- Body of a weatherproof pod on a robot's tilting head: one holds a zoom camera, one a lamp. One shape should serve both.
- Datum: pod's middle; x toward the outside of the robot, y up, z along the pod.
- Tilt shaft along x: 25 diameter, its end face at x = -35, with a 13 bore for wires. Four M3 screws on an 18 circle come from inside the pod; two 3 mm dowels on that circle, before and behind the axis, carry the torque.
- Camera: body 40 x 40 in section, on a foot 56 wide (along x) and 32 high; 98 long in all.
- End plates meet it at z = ±62: M3 at x = ±26, y = ±22, and a fifth at x = 0, y = 31 on the camera's front, which is the end at z = -62.
- Sun visor: two M3 on top, at z = ±40.
- Stop pin of 6 for the camera pod, in the face toward the shaft, at y = 0, z = 25.
- Hands may force it with 8 N m. Rain.
- 400 a year; little money for tooling.

Everything but the shaft's joint runs the full length, so I extrude it: one die in 6063 gives walls, screw bosses and rib at once, where milling from solid would turn most of the block into chips. Both pods need only about 50 m a year.

The section is an 80 x 72 oval with 3 mm walls above and below. Its flanks are 9 thick. The inner one takes a seat for the shaft, 5 deep, and keeps 4 mm behind it for screws and dowels. At 8 N m each dowel carries 8/0.018 = 444 N, or 37 MPa on that wall.

The shaft's screws are driven from inside, so the outer flank has a 25 mm hole opposite, with a recess of 31 for a plug.

Four bosses take the end plates' M3 threads. A rib under the crown makes it 9 deep, for the visor's screws and the fifth front screw. Both tubes get all holes; the lamp's leaves the spare ones empty.

The model, in CadQuery:

```python
"""Pod tube. Both are alike; only the camera's has the stop pin and the fifth screw."""

import math
import cadquery as cq

HEAD_BEARING, SHAFT_BORE = (25, 37, 7), 13  # 6805
TILT_SHAFT_X = 75
STOP_PIN = (6, 10, 6)
STOP_R = 25
POD_X = 110
POD = (80, 72)
POD_L = 124
POD_WALL = 3
POD_FLAT = 31
POD_SHIFT = (POD[0] - POD[1]) / 2
POD_PORTS = [(x * (POD_SHIFT + 22), y * 22) for x in (-1, 1) for y in (-1, 1)]
POD_TOP_PORT = (0, 31)  # a fifth screw above the camera's window
POD_PCD, POD_PLUG = 18, 25
POD_DOWEL = (3, 10, 6)  # two clock each pod to the shaft, and carry its torque: diameter, length, depth in the shaft
VISOR_SCREWS = 80
PITCH = {3: 0.5}
CLEAR = {3: 3.4}


def circle_of(diameter, count=4, start=45):
    angles = [math.radians(start + 360 * k / count) for k in range(count)]
    return [(diameter / 2 * math.cos(a), diameter / 2 * math.sin(a)) for a in angles]


def drill(body, face, points, d, depth):
    """Blind holes from a face, its normal pointing into the work."""
    return body.cut(face.pushPoints(points).circle(d / 2).extrude(depth))


def tap(body, face, points, d, depth):
    """A blind thread, with its tap drill three pitches deeper."""
    body = drill(body, face, points, d, depth)
    return drill(body, face, points, d - PITCH[d], depth + 3 * PITCH[d])


VISOR_HOLES = [(0, -VISOR_SCREWS / 2), (0, VISOR_SCREWS / 2)]


def pod_section():
    """The pod's extrusion: thick flanks for the tilt shaft, a rib for the visor, four screw bosses."""
    bosses = cq.Workplane("XY").pushPoints(POD_PORTS).circle(4).extrude(POD_L / 2, both=True)
    rib = cq.Workplane("XY", origin=(0, POD[1] / 2, 0)).box(7, 18, POD_L).edges("|Z").fillet(2)
    room = (
        cq.Workplane("XY")
        .slot2D(POD[0] - 2 * POD_WALL, POD[1] - 2 * POD_WALL)
        .extrude(POD_L / 2, both=True)
        .intersect(cq.Workplane("XY").box(2 * POD_FLAT, POD[1], POD_L))
        .cut(bosses)
        .cut(rib)
    )
    return cq.Workplane("XY").slot2D(*POD).extrude(POD_L / 2, both=True).cut(room)


POD_SEAT = POD_X - TILT_SHAFT_X
POD_DOWEL_FIT = POD_DOWEL[0] + 0.02

inner = cq.Workplane("YZ", origin=(-POD[0] / 2, 0, 0))
seat = cq.Workplane("YZ", origin=(-POD_SEAT, 0, 0))
outer = cq.Workplane(cq.Plane((POD[0] / 2, 0, 0), (0, 1, 0), (-1, 0, 0)))
top = cq.Workplane(cq.Plane((0, 0, POD_L / 2), (1, 0, 0), (0, 0, -1)))
bottom = cq.Workplane("XY", origin=(0, 0, -POD_L / 2))
visor = cq.Workplane("XZ", origin=(0, POD[1] / 2, 0))
flank = POD[0] / 2 - POD_FLAT

tube = pod_section()
tube = drill(tube, inner, [(0, 0)], HEAD_BEARING[0] + 0.05, POD[0] / 2 - POD_SEAT)
tube = drill(tube, inner, [(0, 0)], SHAFT_BORE - 1, flank)
tube = drill(tube, inner, circle_of(POD_PCD), CLEAR[3], flank)
tube = drill(tube, seat, circle_of(POD_PCD, 2, 90), POD_DOWEL_FIT, POD_SEAT - POD_FLAT)
tube = drill(tube, inner, [(0, STOP_R)], STOP_PIN[0], STOP_PIN[2])
tube = drill(tube, outer, [(0, 0)], POD_PLUG, flank)
tube = drill(tube, outer, [(0, 0)], POD_PLUG + 6, POD[0] / 2 - POD_SEAT)
tube = tap(tube, top, POD_PORTS, 3, 7)
tube = tap(tube, bottom, [*POD_PORTS, POD_TOP_PORT], 3, 7)
tube = tap(tube, visor, VISOR_HOLES, 3, 5.5)

result = tube
```
